This wall closes the front of a positioner's drive column and carries its reducer; 40 a year. The column's sides leave an opening 360 mm wide and 994 mm high. The turning axis lies on its centreline, 810 mm above the lower edge.

- The reducer's 250 mm body passes through. It is screwed to a ring, 310 mm outside, joined to the wall's back.
- Two brush cartridges sit at 157 mm radius, 30° to each side of straight down. Each has a 46 x 26 mm body, long side tangential, and M5 screws 66 mm apart through a 5 mm flange. The body reaches 34 mm in from the wall's front face; the ring is notched for it.
- The 342 mm faceplate in front carries a zero mark at its top; the wall needs its counterpart.

Loads: 3.5 kN acting 109 mm ahead of the wall, and 2,500 N m peak torque. Spatter and dust.

What this wall needs is one flat plate with accurately placed openings, so I cut it by laser from 15 mm S235 and weld it into the column. It fills the opening at 360 x 994 mm.

The reducer's hole is 254 mm. The 2 mm all round keep the wall off the body, so the ring behind, bored after welding, alone locates it. The overhung load brings 3.5 x 0.109 = 0.38 kN m, which wall and ring share.

Each brush window is 47 x 27 mm, 0.5 mm clear of the cartridge on every side, with 3 mm corners. A web of 16.5 mm remains between window and reducer hole. The M5 threads go straight into the plate; a 16 mm screw through the 5 mm flange finds 11 mm of thread.

The zero mark is a 3 mm drilled dot, 174 mm above the axis. That is 3 mm outside the faceplate's rim, so both marks can be seen together.

The part in FreeCAD (millimetres):

```python
"""Head front wall."""

import FreeCAD as App
import Part
from FreeCAD import Vector

MARK_D = 3
MARK_DEEP = 2
HOLLOW_BODY = 250  # the positioner's reducer
FOOT_T = 15
BED_TUBE = 150
BED_TOP = FOOT_T + BED_TUBE
BED_PAD_T = 15
SOLE_T = 20
COLUMN_H = 994
WALL_W = 360
WALL_T = 15
COLUMN_Z = BED_TOP + BED_PAD_T + SOLE_T
AXIS_Z = 1010
FACEPLATE_D = 342
BRUSH_SECTION = (40, 20)
BRUSH_R = 157
BRUSH_ANGLE = 30
BRUSH_WALL = 3
BRUSH_SCREWS = [(-33, 0), (33, 0)]


def drilled(d, start, end, spot):
    """A blind hole down along Z that ends in the drill's point."""
    u, v = spot
    tip = 0.3 * d
    shank = Part.makeCylinder(d / 2, start - end, Vector(u, v, end))
    return shank.fuse(Part.makeCone(0, d / 2, tip, Vector(u, v, end - tip)))


def zero_mark(at, spot):
    """A drilled dot in a face that looks along +Z."""
    return drilled(MARK_D, at + MARK_DEEP, at - MARK_DEEP, spot)


def wall_blank():
    """A column's wall about the turning axis, its outside on z = WALL_T."""
    return Part.makeBox(WALL_W, COLUMN_H, WALL_T, Vector(-WALL_W / 2, COLUMN_Z - AXIS_Z, 0))


def brush_section(room, radius):
    """The brush's opening through the wall, centred on the Z axis."""
    w, h = [size + 2 * room for size in BRUSH_SECTION]
    opening = Part.makeBox(w, h, WALL_T, Vector(-w / 2, -h / 2, 0))
    corners = [e for e in opening.Edges if e.BoundBox.ZLength > WALL_T / 2]
    return opening.makeFillet(radius, corners)


wall = wall_blank()
wall = wall.cut(Part.makeCylinder((HOLLOW_BODY + 4) / 2, WALL_T))
for side in (-1, 1):
    cutters = [brush_section(BRUSH_WALL + 0.5, 3)]
    cutters += [Part.makeCylinder(5 / 2, WALL_T, Vector(u, v, 0)) for u, v in BRUSH_SCREWS]
    turn = App.Placement(Vector(0, 0, 0), App.Rotation(Vector(0, 0, 1), side * BRUSH_ANGLE))
    place = turn * App.Placement(Vector(0, -BRUSH_R, 0), App.Rotation())
    for cutter in cutters:
        wall = wall.cut(cutter.transformed(place.toMatrix()))
wall = wall.cut(zero_mark(WALL_T, (0, FACEPLATE_D / 2 + MARK_D)))

result = wall
Part.show(result)
```
